Design the upper half of a universal joint, which hangs under a platform's deck and holds one leg. Datum: the joint's centre, pins along x, deck side at -z.

- The deck's flat underside is at z = -70. It offers four M12 screws on a 76 mm square and two 8 mm dowels at (0, ±38).
- A bought cross turns in two 30.2 mm needle cups, held by circlips 92 mm apart. The bare cross is 84 mm across its trunnions and goes in before the cups.
- The leg's fork sweeps a radius of 55.5 mm about the centre.
- A limit switch, 30 wide and 16 high, lies on the yoke's foot from y = 21 to 71. It has two M4 screws at (±10, 40). The leg leans toward -y, so its fork meets only the switch's roller.
- Loads: 20 kN along the leg in motion; 24 kN along the pins in an emergency stop.
- 180 a year, indoors.

The thrust along the pins decides the material, because it bends one lug alone. Each lug is 18 mm thick and 48 wide: 24,000 x 58 / 2,592 = 537 MPa at its root, leaving out the radius. I mill the yoke from 42CrMo4, bought at 28 to 32 HRC, which yields at about 700 MPa, so no hardening follows the boring.

The foot is 100 mm square and 12 thick. Its inner face is at z = -58, 2.5 mm clear of the fork's sweep. The lugs stand 64 mm apart, with 11 mm root radii that still leave 42 mm of flat floor for the switch.

An 84 mm cross won't go straight into a 64 mm gap. The lugs' tips are thinned 6 mm on the inside, so it can be tilted in. The seats are bored in line, 0.04 mm under the cups. One dowel hole is round and the other a short slot, which only sets the angle.

CAD program (build123d, mm):

```python
"""Head yoke."""

import math
from build123d import *

PIVOT_H = 70  # from a yoke's seat to its pins; the fork's tips swing 2.5 clear of the yoke's foot
LUG_R, LUG_GAP, LUG_SPAN, LUG_ROOT = 24, 64, 100, 11
TIP_RELIEF, TIP_RAMP = 6, 8  # a lug's tip is thinned on its inside, so that the cross can be swung in
YOKE_T, YOKE_R, YOKE_BOLTS = 12, 6, 76
DOWEL_SLIP_D = 8.02
DOWEL_SLOT = 1
CUP_D = 30.2
CUP_SPAN = 92
CUP_GRIP = 0.04  # a cup's interference in its lug
RING_GROOVE_D = 31.4
RING_GROOVE_W = 1.6
TILT_SCREWS = [(-10, 40), (10, 40)]
LEAD_IN = 0.5
LOW = (Align.CENTER, Align.CENTER, Align.MIN)
HIGH = (Align.CENTER, Align.CENTER, Align.MAX)
CUT = Mode.SUBTRACT


def square(width, length=None):
    """The four corners of a centred rectangle."""
    return [(x * width / 2, y * (length or width) / 2) for x, y in ((-1, -1), (1, -1), (1, 1), (-1, 1))]


YOKE_DOWELS = [(0, side * YOKE_BOLTS / 2) for side in (-1, 1)]


def disc(d, z0, z1, mode=Mode.ADD):
    with Locations((0, 0, z0)):
        Cylinder(d / 2, z1 - z0, align=LOW, mode=mode)


def bore(d, z0, z1):
    disc(d, z0, z1, CUT)


def rounded(corners):
    """A sketch through (x, y) or (x, y, corner radius), anticlockwise."""
    with BuildSketch() as sketch:
        Polygon(*[c[:2] for c in corners], align=None)
        for x, y, r in (c for c in corners if len(c) > 2):
            fillet(sketch.vertices().sort_by_distance((x, y, 0))[0], r)
    return sketch.sketch


CUP_SEAT_D = CUP_D - CUP_GRIP
LUG_SIDES = [Rot(0, 90, 0), Rot(0, -90, 0)]  # z toward +x and -x


def lug_gap(floor):
    """The room between two lugs, in x and z, from its floor to beyond their tips."""
    way, half = -math.copysign(1, floor), LUG_GAP / 2
    side = [(half, floor, LUG_ROOT), (half, 0), (half + TIP_RELIEF, way * TIP_RAMP, LUG_ROOT), (half + TIP_RELIEF, way * (LUG_R + 2 * LUG_ROOT))]
    return (side + [(-x, *rest) for x, *rest in side[::-1]])[:: 1 if floor < 0 else -1]


def finish_lugs(part, floor, edge=0):
    """Cuts the gap, rounds the tips and bores both bearing seats in line, each with its circlip's groove."""
    extrude(Plane.XZ * rounded(lug_gap(floor)), LUG_R, both=True, mode=CUT)
    if edge:
        flanks = [e for e in part.edges() if abs(abs(e.center().Y) - LUG_R) < 1e-3]
        chamfer([e for e in flanks if abs(e.center().X) < LUG_GAP / 2 + TIP_RELIEF + 1 and e.center().Z < floor + 1], edge)
    with BuildSketch(Plane.YZ) as tips:
        Rectangle(4 * LUG_R, 2 * LUG_R, align=(Align.CENTER, Align.MIN if floor < 0 else Align.MAX))
        Circle(LUG_R, mode=CUT)
    extrude(tips.sketch, LUG_SPAN, both=True, mode=CUT)
    with Locations(*LUG_SIDES):
        bore(CUP_SEAT_D, 0, LUG_SPAN / 2)
        bore(RING_GROOVE_D, CUP_SPAN / 2, CUP_SPAN / 2 + RING_GROOVE_W)
        with Locations((0, 0, LUG_SPAN / 2)):
            Cone(CUP_SEAT_D / 2, CUP_SEAT_D / 2 + LEAD_IN, LEAD_IN, align=HIGH, mode=CUT)


def yoke(*holes):
    """holes: (diameter, points) for the screws in its foot."""
    with BuildPart() as part:
        with BuildSketch(Plane.XY.offset(-PIVOT_H)):
            RectangleRounded(LUG_SPAN, LUG_SPAN, YOKE_R)
        extrude(amount=YOKE_T)
        with Locations((0, 0, -PIVOT_H)):
            Box(LUG_SPAN, 2 * LUG_R, PIVOT_H + LUG_R, align=LOW)
        finish_lugs(part, YOKE_T - PIVOT_H)
        for d, points in (*holes, (DOWEL_SLIP_D, YOKE_DOWELS[:1])):
            with Locations(*points):
                bore(d, -PIVOT_H, YOKE_T - PIVOT_H)
        with BuildSketch(Plane.XY.offset(-PIVOT_H)), Locations(YOKE_DOWELS[1]):  # the second dowel only clocks the yoke
            SlotCenterToCenter(DOWEL_SLOT, DOWEL_SLIP_D, rotation=90)
        extrude(amount=YOKE_T, mode=CUT)
    return part.part


result = yoke((12, square(YOKE_BOLTS)), (4, TILT_SCREWS))
```
